Twenty rings a year, please, two for each robot wrist. Each one passes a mitre gear's thrust to a ball bearing on the same 10 mm shaft. Gear and bearing are pressed on; the ring is slipped on between them.

The gap is 5 mm. On one side is the gear's hub, 16 mm across. On the other is a 6900 bearing, whose inner ring ends at 13.8 mm; nothing may touch its shield or outer ring. The thrust is about 50 N, at up to 5,250 rpm, in oil.

The ring must carry thrust into the inner ring and stay off the rest of the bearing. At 13 mm outside it ends 0.4 mm short of the inner ring's edge all round. The 10.05 mm bore slides over the shaft by hand, so the ring never fights the two press fits beside it.

I turn it from C45 bar, bore it and part it off at 5 mm. One end is chamfered inside and out, to lead it onto the shaft; the other is left square from parting. The chamfers leave a contact face from 11.05 to 12 mm across, about 17 mm². At 50 N that is 3 MPa, so the steel needs no hardening.

The model, in build123d:

```python
"""Small spacer."""

from collections import namedtuple
from build123d import *

LEAD_IN = 0.5
Turned = namedtuple("Turned", "outside inside", defaults=((),))
PRESS = 0.02
SMALL_SPACER = Turned([(13, 5)], [(10.05, 5)])


def outline(points, radius=0):
    with BuildSketch() as sketch:
        area = sum(a[0] * b[1] - a[1] * b[0] for a, b in zip(points, [*points[1:], points[0]]))
        Polygon(*(points if area > 0 else points[::-1]), align=None)
        if radius:
            fillet(sketch.vertices(), radius)
    return sketch.sketch


def spun(profile, at=Plane.XY, points=((0, 0),), radius=0, mode=Mode.ADD):
    """Revolves (r, z) points about the plane's normal, at each point; radius rounds the corners off the axis."""
    with BuildPart() as one:
        with BuildSketch(Plane.XZ) as half:
            add(outline(profile))
            if radius:
                fillet([v for v in half.vertices() if v.X > 0], radius)
        revolve(axis=Axis.Z)
    add([at * Pos(x, y) * one.part for x, y in points], mode=mode)


def contour(steps, inside=False):
    """The (r, z) points of a turned face, with a lead-in chamfer on every outer corner and a taper up to a tighter fit."""
    way, points, start = (-1 if inside else 1), [], 0
    for k, (d, end) in enumerate(steps):
        before, after = (way * (d - steps[i][0]) / 2 if 0 <= i < len(steps) else d for i in (k - 1, k + 1))
        first, last = (min(LEAD_IN, max(rise, 0) / 2) if d else 0 for rise in (before, after))
        entry = [(d / 2, start + 4 * LEAD_IN)] if 0 < before <= PRESS else [(d / 2 - way * first, start)] * (first > 0) + [(d / 2, start + first)]
        points += entry + [(d / 2, end - last)] + [(d / 2 - way * last, end)] * (last > 0)
        start = end
    return points


ring = SMALL_SPACER

outside, inside = contour(ring.outside)[-2:], contour(ring.inside, True)[-2:]
with BuildPart() as part:
    spun([(outside[0][0], 0), *outside, *inside[::-1], (inside[0][0], 0)])

result = part.part
```
